Clear front cover over the screen of a desk planter. Datum: the crown of the cover, with depths measured straight back from it; mm.

Requirements:
- Continue the housing's double-curved skin, which is supplied as a surface, without a step.
- Fill a full-cornered oval opening (a superellipse of exponent 3.3) of 71.3 x 49.3, measured 8 behind the crown. The opening widens outward by 1° a side.
- Sit on a ledge that runs all round, 1.45 below the skin, with an adhesive layer of 0.05. The ledge reaches 1.4 in under the cover's edge.
- Clear a lens whose front peaks 2.4 behind the crown.
- Carry a touch key, centred 20.8 below the crown. Its copper foil, 18 x 5, is glued to the back of the cover, and a finger must find the place without looking.
- Stand up to fingers, wiping and knocks.
- 50,000 a year.

Knocks rule out glass and favour PC over the more brittle acrylic, though PC scratches more easily when wiped. Left bare, it would miss that need, so the outer face gets a clear hard coat before the cover is fitted. The coat is sprayed on that face alone, which keeps the back bare for the adhesive. At a few micrometres thick, it makes no step that a finger would feel. The double curve calls for injection moulding.

The outer face follows the supplied skin, and the inner face lies 1.4 mm under it everywhere. An even wall cools evenly and bends the picture little. It also sets the cover flush: 1.4 mm plus 0.05 mm of adhesive fills the 1.45 mm ledge. The lens keeps about 1 mm of clearance behind the crown.

The outline is 71 x 49 mm, which leaves 0.15 mm all round. Its edge has the same 1° as the opening, so the gap stays even through the thickness.

A dimple, 3.3 mm across and 0.2 mm deep, marks the touch key. It can be felt, yet it leaves 1.2 mm of plastic over the foil. The back stays smooth there for the adhesive.

CAD program (FreeCAD, mm):

```python
"""Face window, of clear PC. Its outer face gets a clear hard coat, too thin to draw."""

import math
import FreeCAD as App
import Part
from FreeCAD import Vector

SEAM = 44
TOP = 96
UPPER = ((SEAM, 50, 51.5, -55, 0.08, 0.07), (58, 49.6, 51.2, -54.7, 0.08, 0.07), (78, 50.8, 50, -52, 0.09, 0.07), (TOP, 41, 37.5, -46, 0.04, 0), (TOP, 31, 26, -36, 0, 0))
FACE = ((SEAM, 50.5, 51.3, -55, 0.08, 0.07), (58, 49, 51, -54.7, 0.07, 0.07), (78, 50, 54.6, -52, 0.06, 0.07), (TOP, 42, 36.5, -46, 0.03, 0), UPPER[-1])
FACE_TILT = 22
FACE_PLANE = App.Placement(
    Vector(0, 48, 74.3),
    App.Rotation(
        Vector(-1, 0, 0),
        Vector(0, -math.sin(math.radians(FACE_TILT)), math.cos(math.radians(FACE_TILT))),
        Vector(0, math.cos(math.radians(FACE_TILT)), math.sin(math.radians(FACE_TILT))),
        "ZXY",
    ),
)
WINDOW_W = 71
WINDOW_H = 49
WINDOW_T = 1.4
WINDOW_EDGE = -8
FULLNESS = 3.3
KEY_Y = -20.8
DOT_D = 3
DOT_DEPTH = 0.2


def slope(degrees):
    return math.tan(math.radians(degrees))


def skin_point(rows, t, angle, inset=0.0):
    """A point of a skin, inset under it: t runs from the seam (0) to the flat end (1), angle round it from +x."""
    def at(t, angle):
        blend = rows
        while len(blend) > 1:
            blend = [[a + (b - a) * t for a, b in zip(p, q)] for p, q in zip(blend, blend[1:])]
        z, half, front, rear, full, blunt = blend[0]
        c, s = math.cos(math.radians(angle)), math.sin(math.radians(angle))
        swell = 1 + (full + blunt * s) * (2 * c * s) ** 2
        return Vector(half * c * swell, (front + rear) / 2 + (front - rear) / 2 * s * swell, z)
    outward = (at(t, angle + 0.1) - at(t, angle - 0.1)).cross(at(t + 0.001, angle) - at(t - 0.001, angle)).normalize()
    rise = math.copysign(1, rows[-1][0] - rows[0][0])
    point = at(t, angle) - outward * (rise * inset)
    return Vector(point.x, point.y, {0: rows[0][0], 1: rows[-1][0] - rise * inset}.get(t, point.z))


def closed_spline(points):
    curve = Part.BSplineCurve()
    curve.interpolate(Points=points, PeriodicFlag=True, Parameters=[float(k) for k in range(len(points) + 1)])
    return curve


def ring(rows, t, inset=0.0):
    return Part.Wire([closed_spline([skin_point(rows, t, 22.5 + k * 11.25, inset) for k in range(32)]).toShape()])


def egg(rows, inset=0.0):
    """The solid inside a skin."""
    return Part.makeLoft([ring(rows, k / 12, inset) for k in range(13)], True, False, False, 8)


def squircle(width, height, grow, at, z0, z1, draft):
    """A prism on the face's full oval, grown all round at the level at; with a positive draft it widens along z."""
    def outline(z):
        more = grow + (z - at) * slope(draft)
        turns = [(math.cos(a), math.sin(a)) for a in (math.radians(20 + 10 * k) for k in range(36))]
        reach = [(abs(c) ** FULLNESS + abs(s) ** FULLNESS) ** (-1 / FULLNESS) for c, s in turns]
        oval = closed_spline([Vector((width / 2 + more) * c * r, (height / 2 + more) * s * r, z) for (c, s), r in zip(turns, reach)])
        length = oval.length()
        cuts = [oval.FirstParameter]
        cuts += [oval.parameterAtDistance(length * k / 8, oval.FirstParameter) for k in range(1, 8)]
        cuts.append(oval.LastParameter)
        return Part.Wire([oval.toShape(a, b) for a, b in zip(cuts, cuts[1:])])
    return Part.makeLoft([outline(z0), outline(z1)], True, True)


def window_prism(grow, z0=-14, z1=4, draft=1.0):
    return squircle(WINDOW_W, WINDOW_H, grow, WINDOW_EDGE, z0, z1, draft)


def face_skin(inset):
    """The solid behind the window's surface, in the face's own frame."""
    return egg(FACE, inset).transformed(FACE_PLANE.inverse().toMatrix())


def peg(d, tip, root, draft=0.5):
    """A boss or hole along z: d across at its tip, wider toward its root."""
    way = math.copysign(1, root - tip)
    return Part.makeCone(d / 2, d / 2 + abs(root - tip) * slope(draft), abs(root - tip), Vector(0, 0, tip), Vector(0, 0, way))


# a finger finds the touch key by it
dot = peg(DOT_D, WINDOW_EDGE, 0, 3).translated(Vector(0, KEY_Y, 0))
dot = dot.cut(face_skin(DOT_DEPTH))

window = window_prism(0)
window = window.common(face_skin(0))
window = window.cut(face_skin(WINDOW_T))
window = window.cut(dot)

result = window
Part.show(result)
```
